Screwed into an aluminium steering housing, this part sets how far a spring-loaded yoke can back away from the rack. Depths are from the housing's face.
- Thread M36 x 2, 16 mm deep. Two notches at its mouth, 6 mm across and 3 mm deep, centred 16 mm from the axis.
- The yoke, 34 mm across with an 18 mm pocket mouth, has its back at 13 mm. It may lift 0.1 mm, then rests on this part.
- A spring 15.5 mm across pushes outwards with 240 N; its outer end sits at 9.5 mm.
- Tooth loads reach 2.1 kN.
- It is turned with a hexagon key at assembly. The setting must then hold for life without another loose piece.
- Road salt outside.
- 100,000 a year.

The setting is made once, so the part locks itself: a thin rim is staked outwards into the housing's two notches. That calls for ductile steel. I use C10C, cold headed with its socket, rim and spring pocket in one piece, then thread rolled and zinc plated. The zinc guards the steel but doesn't close the thread, so sealant goes on the thread before the part is screwed in, to keep salt water from the yoke and rack.

The M36 x 2 thread is 10.4 mm long. Its foot sits at 12.9 mm, which leaves the yoke 0.1 mm. At assembly that is 18° back from contact, fine enough to set by hand. The foot is a broad ring outside a 17 mm pocket, and it meets the yoke squarely.

The pocket holds the spring with 0.75 mm to spare all round. A 17 mm hexagon socket, 4.5 mm deep, is formed from the other side, and 2.5 mm of metal remains between them.

The rim is 1 mm thick and stands 1 mm proud of the housing, so a punch can reach it and bend it without disturbing the thread.

The part in FreeCAD (millimetres):

```python
"""Adjuster. Its rim is staked outward into the housing's notches.

z runs outward from the rack's axis; the housing's face is at z = 43.
"""

import math

import FreeCAD as App
import Part
from FreeCAD import Vector

YOKE_FACE = 43
PLUG_THREAD = 36
STAKE_D = 6
STAKE_R = 16
YOKE_Z = (6, 30)
YOKE_LIFT = 0.1
SPRING_D = 15.5
SPRING_Z = (16.5, 33.5)
SPRING_POCKET = SPRING_D + 1.5
ADJUSTER_Z, ADJUSTER_RIM = (YOKE_Z[1] + YOKE_LIFT, 40.5), (31.5, 33.5)  # ends of its thread; bore and outside of its rim
ADJUSTER_TOP, SOCKET, SOCKET_FLOOR = YOKE_FACE + 1, 17, 36
STAKES = [(0, STAKE_R), (0, -STAKE_R)]


def hexagon(flats, start, end):
    radius = flats / math.cos(math.pi / 6) / 2
    points = [
        Vector(radius * math.cos(i * math.pi / 3), radius * math.sin(i * math.pi / 3), start)
        for i in range(6)
    ]
    return Part.Face(Part.makePolygon(points + points[:1])).extrude(Vector(0, 0, end - start))


def plain_adjuster():
    foot, top = ADJUSTER_Z
    body = Part.makeCylinder(PLUG_THREAD / 2, top - foot, Vector(0, 0, foot))
    body = body.makeChamfer(1, [e for e in body.Edges if isinstance(e.Curve, Part.Circle)])
    pocket = Part.makeCylinder(SPRING_POCKET / 2, SPRING_Z[1] - foot, Vector(0, 0, foot))
    return body.cut(pocket).cut(hexagon(SOCKET, SOCKET_FLOOR, top))


(bore, outside), dent = ADJUSTER_RIM, STAKE_D - 0.1
rim_height = ADJUSTER_TOP - ADJUSTER_Z[1]


def rim_cylinder(diameter, x=0, y=0):
    return Part.makeCylinder(diameter / 2, rim_height, Vector(x, y, ADJUSTER_Z[1]))


staked_rim = rim_cylinder(outside).multiFuse([rim_cylinder(dent, x, y) for x, y in STAKES])
staked_rim = staked_rim.cut(rim_cylinder(bore))
for x, y in STAKES:
    staked_rim = staked_rim.cut(rim_cylinder(dent - outside + bore, x, y))

result = plain_adjuster().fuse(staked_rim).removeSplitter()
Part.show(result)
```
